Inside a delivery robot's skirt four uprights carry the body, bin and head above the computer bay. They stand on a 5 mm steel plate and hold a 6 mm aluminium plate, 164 mm apart face to face. Their centres form a 170 mm square about the robot's axis, with one 5.5 mm hole for each in both plates. If a guest leans on the head with 300 N, an upright may take about 430 N of compression or 200 N of tension. Cables to the head are tied along some of them. Weight this high in the robot is unwelcome. The yearly quantity is 4,000, four to a robot.

Weight and simple work decide this one. A stock 20 by 20 mm aluminium T-slot profile weighs about 85 g at this length and has roughly 190 mm² of section, so 430 N gives 2.3 MPa.

The profile already has a 4.2 mm port down its middle, the core size for M5. Each piece therefore needs only a square saw cut at 164 mm and an M5 thread 15 mm deep in each end; no drilling, and no tool of our own. One screw through each plate holds it.

The square ends matter most, because four equal lengths keep the upper plate level. The 20 mm faces also spread the load on the thin plates better than a slim rod would. The flat sides give cable ties a seat on which they do not roll.

The model, in CadQuery:

```python
"""Upright."""

import cadquery as cq

WALL = 3
SKIRT = ((241, 247), (210, 340), (172, 428))
SKIRT_TOP = SKIRT[2][1]
DECK_T = 5
UPPER_Z = 250
UPPER_TOP = UPPER_Z + DECK_T
TAP_DEPTH = 15
UPRIGHT = 20
PLATE_T = 6
WAIST_PLATE_TOP = SKIRT_TOP - WALL
UPRIGHT_L = WAIST_PLATE_TOP - PLATE_T - UPPER_TOP


def upright_profile(length):
    """20 x 20 with four 6 mm T-slots and a screw port at the core size of M5."""
    slot = (
        cq.Workplane("XY")
        .polyline([(11, -3), (11, 3), (8.2, 3), (8.2, 5.5), (6.7, 5.5), (4.2, 3), (4.2, -3), (6.7, -5.5), (8.2, -5.5), (8.2, -3)])
        .close()
        .extrude(length)
        .edges("|Z")
        .edges(cq.selectors.BoxSelector((5, -6, -1), (10, 6, length + 1)))
        .fillet(0.4)
        .edges("|Z and <X")
        .fillet(0.5)
    )
    profile = (
        cq.Workplane("XY")
        .box(UPRIGHT, UPRIGHT, length, centered=(True, True, False))
        .edges("|Z")
        .fillet(1.5)
    )
    for angle in (0, 90, 180, 270):
        profile = profile.cut(slot.rotate((0, 0, 0), (0, 0, 1), angle))
    return profile.faces(">Z").workplane(origin=(0, 0, 0)).hole(2 * 2.1)


upright = upright_profile(UPRIGHT_L)
for end in ("<Z", ">Z"):
    upright = upright.faces(end).workplane(origin=(0, 0, 0)).hole(5, TAP_DEPTH)

result = upright
```
